This plate carries a stone-setting head's parts from a bridge. Positions are (y, z) from the swing axis, y toward the bridge. Two 16 mm flanged bearings sit on the axis; the rear edge (y 186) sits 2 mm deep in a flange's 16.1 mm groove, and M6 screws enter it at z 73 and 105. It takes a 56 mm motor on 30 mm standoffs on the left face, M4, 47.14 square about (4, 82); a stop block, M4 at (−17, 34.5) and (3, 34.5); a pick stop, M5 at (20.3, 9.3) and (28.3, −2.1); an M5 sensor at (10, 20.7); a laser's 8 mm spindle at (−36, −22); valves, M4 at (64, 90) and (152, 90); an ejector, M4 at (140, 108) and (164, 108); a 9 mm lead hole at (160, 88); and covers, M3 on top (z 116) at y −10 and 18, and in front (y −30) at z 10 and 72. Setting pushes up with 39 N, 42 mm beside the right face, 130 mm down. 200 a year.

Parts bolt to both faces and into three edges, so I mill one solid plate of 6061. At 16 mm it leaves 5 mm of metal on each side of the M6 threads in the rear edge.

The push acts 50 mm from the plate's middle, so twist matters more than bending. The arm is 54 mm deep and about 150 mm long. With 1.95 N m and a torsion constant near 60,000 mm⁴ it turns by 0.0002 rad, which moves the nozzle tip, 219 mm below the arm's middle, by about 0.04 mm.

At the front a leg drops from the arm to z −30 and holds the pivot. Its seat is bored 15.99 mm right through, so both bearings share one axis and press in from either face. A small nose at the foot runs forward to y −45 and takes the laser spindle's set screw. The inner corner between arm and leg has a 20 mm radius. The holes in the edges are drilled in a jig.

The model, in CadQuery:

```python
"""Head plate."""

import math
import cadquery as cq

NEMA23 = dict(side=56.4, length=66, holes=23.57, hole=5.1, front=5, rear=9, corner=4, recess=4.8, pilot=38.1, shaft=8, reach=28, flat=3.5, flat_l=22)
HEAD = cq.Vector(-54, -196, 930)
TILT = 35
PLATE_T, PLATE_FRONT, PLATE_TOP, PLATE_LOW, ARM_LOW = 16, -30, 116, -30, 62
HEAD_FLANGE = (80, 12, 66)
HEAD_FLANGE_Z = 1025
HEAD_GROOVE = 2
PLATE_ROOT = -HEAD.y - HEAD_FLANGE[1] + HEAD_GROOVE
ROOT_BOLTS = (-22, 10)
CRANK_AT = (4, 82)
PIVOT_SEAT = 15.99
SWING_SENSOR_AT = (10, 20.7)
STOP_BLOCK_SCREWS = ((-17, 3), 34.5)
FORK_ARM = (15, 29)
FORK_SCREWS = (-4, -18)
LASER_AT = (-36, -22)
LASER_NOSE = -45
COVER_SCREWS = (-10, 18)
GUARD_SCREWS = (10, 72)
VALVE_AT, VALVE_SCREWS = (108, 90), (-44, 44)
EJECTOR_AT, EJECTOR_SCREWS, SWITCH_PORT = (152, 108), (-12, 12), (160, 88)


def tilted(y, z):
    """The point (y, z) turned by TILT about the pivot."""
    a = math.radians(TILT)
    return (y * math.cos(a) - z * math.sin(a), y * math.sin(a) + z * math.cos(a))


middle = -PLATE_T / 2

# corners (y, z, radius)
corners = [
    (PLATE_ROOT, PLATE_TOP, 0),
    (PLATE_FRONT, PLATE_TOP, 3),
    (PLATE_FRONT, -14, 5.5),
    (LASER_NOSE, -14, 1),
    (LASER_NOSE, PLATE_LOW, 1),
    (18, PLATE_LOW, 10),
    (36, 0, 20),
    (36, ARM_LOW, 20),
    (PLATE_ROOT, ARM_LOW, 0),
]
plate = cq.Workplane("YZ").polyline([(y, z) for y, z, _ in corners]).close().extrude(-PLATE_T)
for y, z, radius in corners:
    if radius:
        plate = plate.edges(cq.selectors.NearestToPointSelector((middle, y, z))).fillet(radius)

crank_screws = [
    (CRANK_AT[0] + y, CRANK_AT[1] + z)
    for y in (-NEMA23["holes"], NEMA23["holes"])
    for z in (-NEMA23["holes"], NEMA23["holes"])
]
stop_screws = [(y, STOP_BLOCK_SCREWS[1]) for y in STOP_BLOCK_SCREWS[0]]
fork_screws = [tilted(sum(FORK_ARM) / 2, z) for z in FORK_SCREWS]
valve_screws = [(VALVE_AT[0] + y, VALVE_AT[1]) for y in VALVE_SCREWS]
ejector_screws = [(EJECTOR_AT[0] + y, EJECTOR_AT[1]) for y in EJECTOR_SCREWS]

# holes through the plate
plate = (
    plate.copyWorkplane(cq.Workplane("YZ"))
    .pushPoints([(0, 0)]).hole(PIVOT_SEAT)  # seat for two F688 bearings
    .pushPoints([LASER_AT]).hole(8)
    .pushPoints(crank_screws + stop_screws).hole(4)
    .pushPoints(fork_screws + [SWING_SENSOR_AT]).hole(5)
    .pushPoints(valve_screws + ejector_screws).hole(4)
    .pushPoints([SWITCH_PORT]).hole(9)  # for the vacuum switch's lead
)

# holes in the plate's edges
plate = (
    plate.copyWorkplane(cq.Workplane("ZX", origin=(middle, PLATE_ROOT, HEAD_FLANGE_Z - HEAD.z)))
    .pushPoints([(z, 0) for z in ROOT_BOLTS]).hole(6, 18)
    .copyWorkplane(cq.Workplane("XY", origin=(middle, 0, PLATE_TOP)))
    .pushPoints([(0, y) for y in COVER_SCREWS]).hole(3, 8)
    .copyWorkplane(cq.Workplane("XZ", origin=(middle, PLATE_FRONT, 0)))
    .pushPoints([(0, z) for z in GUARD_SCREWS]).hole(3, 8)
    .copyWorkplane(cq.Workplane("XZ", origin=(middle, LASER_NOSE, 0)))
    .pushPoints([(0, LASER_AT[1])]).hole(4, LASER_AT[0] - LASER_NOSE)
)

result = plate
```
